- Keeps dust out between a motor's top pad and the connector housing screwed on it.
- Datum: front edge and centre line of the joint, x rearward.
- The connector housing's foot is 70 mm wide and 35.2 mm long.
- Metal stops hold the faces 1.15 mm apart: two of 3 mm diameter at (4.7, ±30.3) mm and two of 6.4 mm at (30.5, ±29.5) mm.
- An M3 screw passes at (8.5, 0) mm, and one through each of the 6.4 mm stops.
- Wires pass a window in the pad, 33.3 x 15.8 mm, its long side across, centred at x = 23 mm.
- The pad is an aluminium casting, up to about 115 °C in full work; the air is dry.
- Three M3 screws close the joint, so the gasket must yield easily.
- 3,000 pieces a year.

With the gap fixed at 1.15 mm, a 1.5 mm sheet is squeezed by 23%: enough to follow both faces, and light work for three M3 screws at 40 Shore A. Nitrile is cheap and suits dry air, but common grades last only to about 100 °C. At 115 °C, 15 °C more, it hardens and takes a set over the years. So the sheet is silicone of 40 Shore A, which bears 200 °C and is cut in the same way.

The shape is flat, so it is cut on a steel-rule die with no mould. It fills the foot's 70 x 35.2 mm outline, except for the two rear corners. These are cut away round the 6.4 mm stops, since a closed hole there would leave only a thread of rubber outside it. The cuts, at x = 26.8 mm and y = ±25.8 mm, clear the stops by 0.5 mm, since the die holds rubber to about 0.25 mm and the locating holes have 0.2 mm of play, 0.45 mm together. A clearance of 0.1 mm would be 0.35 mm short of that: an edge could be nipped under a stop and keep it off the pad.

Holes of 3.4 mm clear the screw and the two small stops; these also locate the gasket during assembly. The window is 33.5 x 16 mm with rounded corners, just larger than the pad's. The strip behind the window is 4.2 mm wide. Squeezed, it widens by 4.2 x (1.5 / 1.15 - 1) = 1.3 mm, so some 0.6 mm of soft rubber bulges into the window, which does the wires no harm.

The model, in build123d:

```python
"""Hood gasket."""

from build123d import *

GASKET = 1.5  # silicone sheet of 40 Shore A: common nitrile would harden at the pad's 115 C
LAND = 6.4  # metal stops round the two rear screws, as high as the squeezed gasket: these screws clamp metal on metal
CLEARANCE = {3: 3.4, 4: 4.5, 5: 5.5}
PAD_WINDOW, PAD_WINDOW_AT = (33.5, 16), 23  # under the connector housing
HOOD_HALF = 35
HOOD_FOOT_LENGTH = 35.2
HOOD_SCREW_X = 8.5
HOOD_CORNER_SCREW = (30.5, 29.5)
HOOD_STOPS = [(4.7, 30.3), (4.7, -30.3)]


def outline(corners, plane=Plane.XY):
    """A closed outline through corners (x, y) or (x, y, radius)."""
    with BuildSketch() as sketch:
        with BuildLine():
            Polyline(*[corner[:2] for corner in corners], close=True)
        make_face()
        for x, y, *radius in corners:
            if radius:
                fillet(sketch.vertices().sort_by_distance((x, y, 0))[0], radius[0])
    return plane * sketch.sketch


HOOD_SCREWS = [(HOOD_SCREW_X, 0), HOOD_CORNER_SCREW, (HOOD_CORNER_SCREW[0], -HOOD_CORNER_SCREW[1])]
HOOD_GASKET_WINDOW = [(PAD_WINDOW_AT + sx * PAD_WINDOW[1] / 2, sy * PAD_WINDOW[0] / 2, 3.5) for sx, sy in ((1, 1), (-1, 1), (-1, -1), (1, -1))]

x, y = (size - LAND / 2 - 0.5 for size in HOOD_CORNER_SCREW)  # 0.5 keeps the rubber from under the stops
side = [(0, HOOD_HALF), (x, HOOD_HALF, 1), (x, y, LAND / 2), (HOOD_FOOT_LENGTH, y, 1)]
with BuildPart() as gasket:
    with BuildSketch():
        add(outline([(a, -b, *r) for a, b, *r in side] + side[::-1]))
        add(outline(HOOD_GASKET_WINDOW), mode=Mode.SUBTRACT)
        with Locations(HOOD_SCREWS[0], *HOOD_STOPS):
            Circle(CLEARANCE[3] / 2, mode=Mode.SUBTRACT)
    extrude(amount=GASKET)

result = gasket.part
```
